A paint manifold with its regulator, together about 1 kg, stands in front of a painting arm's elbow on two supports. Each support works like this:

- It sits between the elbow's milled face and the manifold's back, which are parallel and 62 mm apart.
- An M6 screw runs through it from the manifold into the elbow and clamps it with about 6 kN.
- The two screws are 40 mm apart.
- Round each screw the elbow offers a flat of Ø20.
- Both supports must be equally long, or the manifold is strained when the screws are tightened.
- Paint mist and solvent wipes reach it.

The arm is built 300 times a year, so 600 supports are needed.

All the support does is keep two faces apart under a screw's clamping force, so it is a plain tube, turned and drilled from 6061 bar. One set-up gives both the length and the bore.

The outside is 14 mm, which stays well inside the 20 mm flat. The bore is 6.6 mm, the normal clearance for M6, so the screw finds its thread without forcing. That leaves a ring of π/4 × (14² − 6.6²) = 120 mm², and 6 kN presses it with 50 MPa, or about 70 MPa at the chamfered ends, far below the alloy's yield.

The length is 62 mm, faced at both ends, with the edges broken by 0.5 mm so that no burr lifts it off its seat. Bare aluminium stands up to the mist and the wipes. Since both ends are alike, it can't be fitted the wrong way round.

CAD program (FreeCAD, mm):

```python
"""Pillar."""

import FreeCAD as App
import Part
from FreeCAD import Vector

CLEARANCE = {2: 2.4, 3: 3.4, 4: 4.5, 5: 5.5, 6: 6.6, 8: 9, 10: 11, 12: 13.5}  # ISO 273 medium

ELBOW_NOSE = 132
MANIFOLD_X = 194

length = MANIFOLD_X - ELBOW_NOSE
outside = 14
inside = CLEARANCE[6]
edge = 0.5

piece = Part.makeCylinder(outside / 2, length).cut(Part.makeCylinder(inside / 2, length))
rims = [e for e in piece.Edges if isinstance(e.Curve, Part.Circle)]
piece = piece.makeChamfer(edge, rims)

result = piece
Part.show(result)
```
